- Closes the rear of a robot's forearm and carries three 3.6 kg servo motors behind it. Weight counts.
- Datum: housing's flat rear face, about 264 mm across, which may be threaded; and the axis of three coaxial shafts.
- Motors: 80 mm square, 70 mm pilot, four 6.6 mm holes on a 90 mm circle.
- One motor is in line with the shafts, on a spacer with the same pilot and holes. The other two drive belts: shaft distance 100 mm, adjustable by at least 0.5 mm for tension.
- Belts, 9 mm wide, run 20.5 and 46.5 mm behind the datum face; pulleys reach 53 mm.
- Belts must be fitted and checked with the case in place. Keep out dust.
- A terminal box bracket also hangs on it.
- 40 a year.

Three 80 mm motors at 100 mm pitch form a triangle whose centre is 57.7 mm from each shaft. Centred there, the case can be round, so it is turned from 6061 bar; at 40 a year that avoids a pattern.

It is 69 mm deep with a 12 mm floor. That leaves 57 mm inside, 4 mm more than the pulleys need. The wall is 7 mm. The 262 mm flange takes eight M6 screws and two dowels, one in a hole and one in a slot.

The in-line motor's spacer sits in a 70 mm bore with 0.15 mm of play. The two belt motors have 71.6 mm bores and M5 screws in their 6.6 mm holes, so they shift 0.8 mm each way to tension the belts.

A window 100 mm wide and 34 mm high in each side gives access to the belts, with tapped M5 holes for its cover. Two M6 threads in the floor take the box bracket.

The model, in OpenSCAD:

```openscad
// Gear case. z = 0 lies on the housing's rear face, and z points to the rear. The origin is the case's own centre: the axis of the coaxial shafts is at x = 0, y = -57.7.
// J6 is the motor in line with the shafts; J4 and J5 drive the belts.

$fn = 96;
eps = 0.5;

clear_6 = 6.6;
forearm_z = 50;

// 0.75 kW: J4 to J6
servo_pilot = 70;
servo_circle = 90;

motor_pitch = 100;  // the three wrist motors stand in a triangle, J6 on the forearm's axis
case_z = forearm_z - motor_pitch / sqrt(3);
motor_low_z = forearm_z - motor_pitch * sqrt(3) / 2;

case_circle = 248;
case_r = 131;
case_h = 69;
case_floor = 12;
case_flange = 10;
case_inside_r = 111;
case_wall_r = 118;
case_profile = [
    [case_inside_r + 1, 0],
    [case_r - 0.5, 0],
    [case_r, 0.5],
    [case_r, case_flange - 1],
    [case_r - 1, case_flange],
    [case_wall_r, case_flange],
    [case_wall_r, case_h - 3],
    [case_wall_r - 3, case_h],
    [0, case_h],
    [0, case_h - case_floor],
    [case_inside_r, case_h - case_floor],
    [case_inside_r, 1]
];

j6 = [0, case_z - forearm_z, case_h];
j4 = [motor_pitch / 2, case_z - motor_low_z, case_h];
j5 = [-motor_pitch / 2, case_z - motor_low_z, case_h];

bracket_x = 80;
bracket_ys = [-62, -28];

dowel_d = 6;
dowel_slot_width = 6.04;
dowel_slot_length = 7;

belt_shift = 0.8;  // the J4 and J5 motors stand on M5 screws in wide bores, and shift that far each way to tension their belts
bore_lead = 0.5;

hatch_z = 39;
hatch_screw_angle = 29.5;
window_x = 97;
window_width = 100;
window_height = 34;
window_corner = 7;

// From z = 0 down, through a wall of that depth.
module through_hole(d, depth) {
    translate([0, 0, -depth - eps])
        cylinder(h = depth + 2 * eps, d = d);
}

// A through bore with a chamfered mouth at z = 0.
module bored(d, depth, lead) {
    r = d / 2;
    rotate_extrude($fn = 180)
        polygon([
            [0, -depth - eps],
            [r, -depth - eps],
            [r, -lead],
            [r + lead + eps, eps],
            [0, eps]
        ]);
}

module motor_mount(pilot, screw) {
    bored(pilot, case_floor, bore_lead);
    for (turn = [45 : 90 : 315])
        rotate([0, 0, turn])
            translate([servo_circle / 2, 0, 0])
                through_hole(screw, case_floor);
}

// Along y, toward the first dowel: the second only clocks the piece, and their distance is free.
module dowel_slot() {
    travel = (dowel_slot_length - dowel_slot_width) / 2;
    hull()
        for (y = [-travel, travel])
            translate([0, y, -eps])
                cylinder(h = case_flange + 2 * eps, d = dowel_slot_width);
}

// The room that an end mill clears over a flat.
module pocket(width, height, depth, corner) {
    linear_extrude(depth)
        offset(r = corner)
            square([width - 2 * corner, height - 2 * corner], center = true);
}

difference() {
    rotate_extrude($fn = 360)
        polygon(case_profile);

    // Windows
    for (s = [-1, 1])
        translate([s * window_x, 0, hatch_z])
            rotate([90, 0, s * 90])
                pocket(window_width, window_height, case_wall_r - window_x + 1, window_corner);

    // Motors
    translate(j6)
        motor_mount(servo_pilot, 6);
    for (p = [j4, j5])
        translate(p)
            motor_mount(servo_pilot + 2 * belt_shift, 5);

    // Bracket screws
    for (y = bracket_ys)
        translate([bracket_x, y, case_h])
            through_hole(6, case_floor);

    // Flange screws
    for (k = [0 : 7])
        rotate([0, 0, 22.5 + 45 * k])
            translate([case_circle / 2, 0, case_flange])
                through_hole(clear_6, case_flange);

    // Dowels
    translate([0, -case_circle / 2, case_flange])
        through_hole(dowel_d, case_flange);
    translate([0, case_circle / 2, 0])
        dowel_slot();

    // Hatch screws
    for (side = [0, 180], turn = [-hatch_screw_angle, hatch_screw_angle])
        rotate([0, 0, side + turn])
            translate([case_wall_r, 0, hatch_z])
                rotate([0, 90, 0])
                    through_hole(5, case_wall_r - case_inside_r);
}
```
